Service staff trim a pipette's dose with this nut, which sets the height of the plunger's first stop and must then stay put. Measured down from the end of the handle's neck, the neck has an M14 × 0.75 thread for 5.5 mm and then a smooth bore, 12.74 mm across at 7 mm; a spring presses a stop cup, with a rim of 8.4 to 12.4 mm, up against the nut at 9 mm with 7.5 N, and that height must adjust by 0.5 mm each way. The plunger's 7 mm stem slides and turns through the middle, its button stays fitted about 17 mm above the neck at 20 µL, a 10 × 1.5 mm rubber O-ring is available as a brake, and each last-drop push takes the cup off the nut; 100,000 a year, at 4 to 40 °C.

While the cup presses on the nut, its 7.5 N keeps the thread on one flank. On every last-drop push the cup leaves, and then nothing but friction would stop the nut from creeping. So the plain lower end has a groove for the O-ring. The groove is 10.2 mm across, which squeezes the ring about 16% against the smooth bore.

The thread is 4.5 mm long, six turns, and starts 4.5 mm above the lower face. That leaves 1 mm of neck thread below it, enough for the 0.5 mm of trim, which takes two-thirds of a turn. The plain end is 12.46 mm across and passes through the thread to reach its bore.

Four holes, 1.6 mm across and 2.5 mm deep, lie outside the stem, so a pin spanner can turn the nut with the button in place. The 7.2 mm bore leaves the stem 0.1 mm a side.

Acetal is strong enough for the thread, but the stem is acetal too, so their light rubbing is to be tested. At this number the nut and its thread are injection moulded together.

CAD program (CadQuery, mm):

```python
"""Calibration nut, built upward along X from its lower face, which lies 9 mm below the end of the neck.

NECK_TOP and CALIBRATION_X are heights above the lower end of the pipette."""

import cadquery as cq

PLAY, RUN = 0.1, 0.15  # a side, between mouldings that lie together and that run
NECK_TOP = 204
NECK_THREAD = 14
LARGE_CORD = 1.5
STEM_D = 7
CHAMBER_R = 6.38
CALIBRATION_X, SPIGOT, BRAKE = 195, 4.5, 2  # the nut's lower end, its plain length and the middle of its friction ring

top, r, bore = NECK_TOP - CALIBRATION_X, NECK_THREAD / 2, STEM_D / 2 + PLAY
plain, groove = CHAMBER_R - RUN, CHAMBER_R - LARGE_CORD * 0.85  # the ring passes inside the crests of the neck's thread

nut = (
    cq.Workplane("XY")
    .polyline([
        (0, bore + 0.09), (0, plain), (BRAKE - 1, plain), (BRAKE - 1, groove), (BRAKE + 1, groove), (BRAKE + 1, plain), (SPIGOT, plain),
        (SPIGOT, r), (top, r), (top, bore),
    ])
    .close()
    .revolve(360, (0, 0, 0), (1, 0, 0))
)
holes = (
    cq.Workplane("YZ", origin=(top - 2.5, 0, 0))
    .pushPoints([(5.2, 0), (0, 5.2), (-5.2, 0), (0, -5.2)])
    .circle(0.8)
    .extrude(2.5)
)

result = nut.cut(holes)
```
